In a ball-screw slide this plate holds the fixed bearing, 10 x 30 x 14 mm, and passes up to 2,000 N of screw thrust in either direction into the base, whose top lies 18 mm below the screw's axis. From that axis, the base offers two reamed 5.02 mm holes for this plate's 5 mm dowels at 20 mm either side and two M5 screws from below at 30 mm; two 12 mm guide rods, held elsewhere, pass at 28 mm either side and 2 mm below; and a 40 x 32 mm retainer on the motor side clamps the bearing with four M3 screws on 29 x 23 mm, tightened to 0.6 N m. The rear edge carries a limit switch on two M2 screws 9.5 mm apart, centred 2 mm below the axis and 3 mm from the motor-side face, and the yearly need is 50.

Thrust in both directions sets the shape. The bearing enters a 30 mm seat, 13.5 mm deep, in a 15 mm plate of 6061-T6. It stands 0.5 mm proud, so the retainer always clamps it and no shim is needed. The remaining 1.5 mm shoulder, bored 25 mm, takes the pull, and the retainer's clamping force on top of it. At 0.6 N m each M3 screw pulls with about 0.6/(0.2 x 0.003) = 1,000 N, and because the bearing stands proud, all 4,000 N pass through it to the shoulder. With the load at the middle of its 2.5 mm ledge, the root bends with (2,000 + 4,000) x 1.25/(π x 30 x 1.5²/6) = 212 MPa. 6061-T6 yields at 240 MPa, so it bears this with little to spare, and the retainer's screws must not be tightened harder.

The plate is 80 x 35 mm, which leaves 2 mm of wall above the seat and 3 mm below. The load is mostly axial, so that is enough.

The rod holes are 12.1 mm. They clear the rods, because a third tight support would fight the two at the ends. They are milled in the same setting as the seat.

The dowels press 8 mm into reamed 4.98 mm holes in the foot. The M5 threads beside them run up into the rod holes. Black anodising finishes the plate.

The part in CadQuery (millimetres):

```python
"""Bearing plate. It lies on its motor-side face, z = 0, with the screw's axis along z; its foot looks to -y and its rear edge to +x."""

import cadquery as cq


def corners(x, y):
    return [(i * x, j * y) for i, j in ((-1, -1), (1, -1), (1, 1), (-1, 1))]


PITCH = {2: 0.4, 2.5: 0.45, 3: 0.5, 4: 0.7, 5: 0.8, 6: 1.0}
TAP_DRILL = {2: 1.6, 2.5: 2.05, 3: 2.5, 4: 3.3, 5: 4.2, 6: 5.0}
RUN_OUT = 2  # pitches of drilled hole under a blind thread
LEAD_IN = 0.5
WIDTH = 80
AXIS_H = 38
BASE_H = 20
CELL = 20
CELLS = [(k - 1.5) * CELL for k in range(4)]
RODS = [(-28, -2), (28, -2)]
SUPPORT_T = 15
SUPPORT_H = 35
SUPPORT_FEET = (CELLS[0], CELLS[-1])
DOWELS = (-CELL, CELL)
DOWEL_IN = 8
DOWEL_PRESS = 4.98
DOWEL_DRILL = (4.8, 9)
SUPPORT_ROD_HOLE = 12.1
FIXED = (10, 30, 14, 15.8)  # 3200 double-row angular contact bearing: bore, outside, width, inner ring
SHOULDER_T, SHOULDER_BORE = 1.5, 25  # on the carriage side
RETAINER_HOLES, RETAINER_TAP = corners(14.5, 11.5), 6.5
SWITCH_HOLES = (-4.75, 4.75)
SWITCH_TAP = 4.5
HOME_SWITCH = (3, -2)  # from the bearing plate's face, above the axis


def tapped(holes, m, depth):
    """Blind threaded holes at the workplane's points, with the tap drill's run-out below."""
    return holes.cboreHole(TAP_DRILL[m], m, depth, depth + RUN_OUT * PITCH[m])


foot = BASE_H - AXIS_H
plate = cq.Workplane("XY", origin=(0, foot, 0)).box(
    WIDTH, SUPPORT_H, SUPPORT_T, centered=(True, False, False)
)

# bearing seat, with its shoulder and lead-in
plate = (
    plate.faces("<Z")
    .workplane(origin=(0, 0, 0))
    .cboreHole(SHOULDER_BORE, FIXED[1], SUPPORT_T - SHOULDER_T)
    .faces("<Z")
    .edges("%CIRCLE")
    .chamfer(LEAD_IN)
)
plate = tapped(
    plate.faces("<Z").workplane(origin=(0, 0, 0)).pushPoints(RETAINER_HOLES),
    3,
    RETAINER_TAP,
)

# rod holes, with their lead-in on top
plate = (
    plate.faces(">Z")
    .workplane(origin=(0, 0, SUPPORT_T))
    .pushPoints(RODS)
    .hole(SUPPORT_ROD_HOLE)
    .faces(">Z")
    .edges(cq.selectors.RadiusNthSelector(0))
    .chamfer(LEAD_IN)
)

# screw and dowel holes in the foot
plate = (
    plate.faces("<Y")
    .workplane(origin=(0, foot, SUPPORT_T / 2))
    .pushPoints([(x, 0) for x in SUPPORT_FEET])
    .hole(5, RODS[0][1] - foot)
    .faces("<Y")
    .workplane(origin=(0, foot, SUPPORT_T / 2))
    .pushPoints([(x, 0) for x in DOWELS])
    .cboreHole(DOWEL_DRILL[0], DOWEL_PRESS, DOWEL_IN, DOWEL_DRILL[1])
)

# home switch on the rear edge
plate = tapped(
    plate.faces(">X")
    .workplane(origin=(WIDTH / 2, HOME_SWITCH[1], HOME_SWITCH[0]))
    .pushPoints([(y, 0) for y in SWITCH_HOLES]),
    2,
    SWITCH_TAP,
)

result = plate
```
